- This shaft carries a motor's rotor in a robot elbow and drives a strain wave gear. A cable tube turns slowly inside it.
- Datum: its front end, z = 0.
- Gear input: bore 35 mm with a 1 mm flat, z = 5 to 16, held by an M35 x 1 ring nut in front.
- Shaft seal for 40 mm, z = 17.5 to 21.5.
- Bearings 40 x 52 x 7, from z = 23 and z = 66.
- Magnet ring: bore 42 mm, z = 34 to 60, bonded.
- Brake hub and encoder ring: from z = 73, held by an M40 x 1 nut that ends at z = 100. Their bore is 40 mm with a 1 mm flat from z = 77.5 on, and round, 40.2 mm, before that.
- Cable tube: up to 27 mm across, in a 25 x 32 x 4 bearing from z = 92.
- Torque 6.5 Nm, 3,200 rpm, grease at the front.
- 120 a year.

The cable tube sets the size, not the torque: 6.5 Nm makes about 1.3 MPa in the nose. A 28 mm bore leaves 0.5 mm a side round the tube and a 3.5 mm wall under the gear's 35 mm seat.

I turn it from 42CrMo4, which can be induction hardened where the seal runs, and grind the seats.

- **Order of diameters:** the collar is the largest, 45 mm across and 4 mm long. The front bearing stops on one side of it and the magnet ring on the other, so parts go on from both ends.
- **Journals:** 40.01 mm, a light press. The magnet seat is 41.9 mm, which leaves 0.1 mm for adhesive and a shoulder for the rear bearing.
- **Ends:** the nuts clamp gear and brake hub, so friction drives them. A 1 mm flat at each end backs that up.
- **Rear counterbore:** 32.01 mm, for the tube's bearing.

The part in CadQuery (millimetres):

```python
"""Elbow rotor shaft. Its front end, the brief's z = 0, lies at z = 34 here."""

import cadquery as cq

FIT = 0.04  # play of a pilot, taken off the spigot
GRIP = 0.02  # interference of a bearing's seat; half of it on a journal. The rotor bearings' C3 clearance takes it up
BOND = 0.1  # play of a bonded seat
LEAD = 0.5  # lead-in chamfer
SHAFT_FLAT = 1

# z runs from the face of the link that the joint turns toward its cap; x points along the branch.
stack = (10.5, 35, 38, 51)  # rear faces of hat, outer race, inner race and circular spline
guide = (25, 32, 4)  # the bearing that carries its rear end
shaft = (28, 35, 42, 45)  # rotor shaft: bore, nose, rotor seat, collar
bearing = (40, 52, 7)
stator = (88, 55, 32)  # outside, bore, length
brake = (80, 18, 70, 4)  # diameter, height, bolt circle, thread

spline_z = stack[3]
front_bearing_z = spline_z + 6
floor_z = front_bearing_z + bearing[2]
stator_z = floor_z + 2
rear_bearing_z = stator_z + stator[2] + 2
case_z = rear_bearing_z + 3
brake_z = case_z + 7
encoder_z = brake_z + brake[1]
hub_z = rear_bearing_z + bearing[2]
guide_z = encoder_z - 2
z0, z1 = stack[2] - 4, encoder_z + 6


def outline(*points):
    """A polygon; a third number chamfers that corner."""
    corners = []
    for before, point, after in zip(points[-1:] + points[:-1], points, points[1:] + points[:1]):
        here = cq.Vector(*point[:2])
        corners += [here + (cq.Vector(*other[:2]) - here).normalized() * point[2] for other in (before, after)] if len(point) > 2 else [here]
    return cq.Workplane("XZ").polyline(corners).close()


def turn(*points):
    """Revolves a half section of (radius, z) corners about z."""
    return outline(*points).revolve(360, (0, 0, 0), (0, 1, 0))


bore, nose, rotor, collar = (d / 2 for d in shaft)
journal, guide_r = (bearing[0] + GRIP / 2) / 2, (guide[0] + GRIP / 2) / 2
guide_r = (guide[1] + GRIP / 2) / 2
nose, rotor, tail = nose - GRIP / 4, rotor - BOND / 2, (bearing[0] - FIT) / 2

piece = turn((bore, z0, LEAD), (nose, z0, LEAD), (nose, spline_z - 1),
             (journal, spline_z - 1, LEAD), (journal, floor_z), (collar, floor_z), (collar, stator_z + 2),
             (rotor, stator_z + 2), (rotor, rear_bearing_z, 0.2), (journal, rear_bearing_z), (journal, hub_z), (tail, hub_z + 1),
             (tail, z1, LEAD), (guide_r, z1, 0.3), (guide_r, guide_z - 0.5), (bore, guide_z - 0.5))
for d, low, high in ((shaft[1], z0, spline_z - 1), (bearing[0], brake_z + 1, z1)):  # flats that drive wave generator, brake hub and encoder ring
    piece = piece.cut(
        cq.Workplane("XY", origin=(d / 2 - SHAFT_FLAT, 0, low)).box(5, d, high - low, centered=(False, True, False))
    )

result = piece
```
